Needed: 500 a year of the body of a ball-screw cylinder, which joins its two end pieces and guides the piston.

Datum: rear end face.
- Piston guide ring for a Ø50 H8 bore. Nut flange and piston are 70 mm long together and travel 110 mm. End spigots and buffers take 19 mm at the rear and 11 mm at the front.
- End pieces: 61 mm square, Ø50 spigots with O-rings, four M6 bolts each on 45 × 45 mm, one Ø4 dowel each at (13, 27) rear and (−13, −27) front.
- Two magnetic switches, 29 mm long, 6.3 mm wide with a 5 mm neck, adjustable lengthwise on one flank and removable with the ends fitted.
- Same flank: an M12 × 1.5 grease port at 29 mm and an M6 breather at 190 mm, with 5 mm threads.
- Load: 4.5 kN along the axis. Workshop dust.

The travel sets the length: 110 + 70 + 19 + 11 = 210 mm. The section is the same all along, so I extrude it in 6063 and let the die make the four screw ports and the T-slots for the switches. A round tube would need tie rods and switch clamps.

The die leaves the bore at 49.3 mm, and it is fine-bored right through to 50 H8, for the guide ring and both spigots at once. The outside is 61 mm square, which leaves 5.5 mm in the middle of the flank, enough for the 5 mm port threads. About 1,500 mm² of metal carries 4.5 kN at 3 MPa, so strength decides nothing here.

The ports are tapped M6, 17 mm deep, at both ends. Halfway along, a window 7 × 38 mm is milled through each slot's lips on the port side, so a 29 mm switch lifts out sideways.

The part in CadQuery (millimetres):

```python
"""Barrel."""

import math
import cadquery as cq

SPARE = 5
BREAK = 0.3
DRILL_POINT = 140
DOWEL_SLIP = 4.1
DOWEL_SLIP_DEPTH = 5.5


def grid(dx, dy):
    return [(-dx / 2, -dy / 2), (dx / 2, -dy / 2), (dx / 2, dy / 2), (-dx / 2, dy / 2)]


REAR_T = 10
BOX_L = 50
PLATE_T = 12
BARREL_W, BARREL_R, BARREL_L = 61, 9, 210
BORE = 50
SPIGOT_L = 7
BORE_LEAD_IN = 1
BOLT_THREAD = 17
BOLTS, BARREL_PORT = grid(45, 45), 5
CAP_DOWEL, _, HOUSING_DOWEL, _ = grid(26, 54)  # each joint of the stack is clocked at a place of its own
SLOT_AT, SLOT_NECK, SLOT_W, SLOT_LIP, SLOT_DEPTH = 12, 5.2, 6.5, 1.2, 4.5  # T-slots for 8 mm class cylinder switches
WINDOW_AT, WINDOW_L, WINDOW_W, WINDOW_DEPTH = BARREL_L / 2, 38, 7, 2  # the lips are cut away here, so that a switch lifts out of its slot
GREASE_PORT = 12
BREATHER_AT = 190
HOUSING_L = 25
REAR_BUFFER = (19, 28, 15)
BUFFER_RECESS = 3
NUT_FLANGE_T = 10
Y_BOX = REAR_T
Y_PLATE = Y_BOX + BOX_L
Y_MOTOR = Y_PLATE + PLATE_T
Y_BARREL = Y_MOTOR + HOUSING_L
Y_REAR_BUFFER = Y_BARREL + SPIGOT_L - BUFFER_RECESS
Y_NUT = Y_REAR_BUFFER + REAR_BUFFER[2] + SPARE
GREASE_PORT_AT = Y_NUT + NUT_FLANGE_T / 2 - Y_BARREL


def point_length(d):
    return d / 2 / math.tan(math.radians(DRILL_POINT / 2))


def hole(body, points, z, way, d, depth, tip=False, mouth=BREAK):
    """Cuts holes of diameter d from the face at z; way is +1 or -1 along Z."""
    outline = [(0, 0), (d + 2 * mouth, 0)]
    if mouth:
        outline.append((d, mouth))
    outline += [(d, depth), (0, depth + tip * point_length(d))]
    cutter = (
        cq.Workplane("XZ")
        .polyline([(w / 2, z + way * h) for w, h in outline])
        .close()
        .revolve(360, (0, 0, 0), (0, 1, 0))
    )
    for x, y in points:
        body = body.cut(cutter.translate((x, y, 0)))
    return body


def barrel_blank(bore=BORE):
    """The section: finished bore, four screw ports and two switch slots in each of the two X flanks."""
    ports = (
        cq.Workplane("XY")
        .circle(bore / 2)
        .pushPoints(BOLTS)
        .circle(BARREL_PORT / 2)
        .extrude(BARREL_L)
    )
    slots = (
        cq.Workplane("XY")
        .pushPoints(grid(BARREL_W - SLOT_DEPTH - SLOT_LIP, 2 * SLOT_AT))
        .rect(SLOT_DEPTH - SLOT_LIP, SLOT_W)
        .extrude(BARREL_L)
        .edges("|Z")
        .fillet(0.5)
    )
    necks = (
        cq.Workplane("XY")
        .pushPoints(grid(BARREL_W, 2 * SLOT_AT))
        .rect(SLOT_DEPTH, SLOT_NECK)
        .extrude(BARREL_L)
    )
    return (
        cq.Workplane("XY")
        .rect(BARREL_W, BARREL_W)
        .extrude(BARREL_L)
        .edges("|Z")
        .fillet(BARREL_R)
        .cut(ports)
        .cut(slots)
        .cut(necks)
    )


barrel = barrel_blank()
for z, way, dowel in ((0, 1, HOUSING_DOWEL), (BARREL_L, -1, CAP_DOWEL)):
    barrel = hole(barrel, [(0, 0)], z, way, BORE, SPIGOT_L, mouth=BORE_LEAD_IN)
    barrel = hole(barrel, BOLTS, z, way, 6, BOLT_THREAD, mouth=0)
    barrel = hole(barrel, [dowel], z, way, DOWEL_SLIP, DOWEL_SLIP_DEPTH, tip=True)

flank = cq.Plane(origin=(-BARREL_W / 2, 0, 0), xDir=(0, 0, 1), normal=(-1, 0, 0))

# tapped ports
for z, d in ((GREASE_PORT_AT, GREASE_PORT), (BREATHER_AT, 6)):
    barrel = barrel.cut(cq.Workplane(flank).moveTo(z, 0).circle(d / 2).extrude(-BARREL_W / 2))

# the switches' windows
windows = (
    cq.Workplane(flank)
    .pushPoints([(WINDOW_AT, -SLOT_AT), (WINDOW_AT, SLOT_AT)])
    .slot2D(WINDOW_L, WINDOW_W)
    .extrude(-WINDOW_DEPTH)
)
barrel = barrel.cut(windows)

result = barrel
```
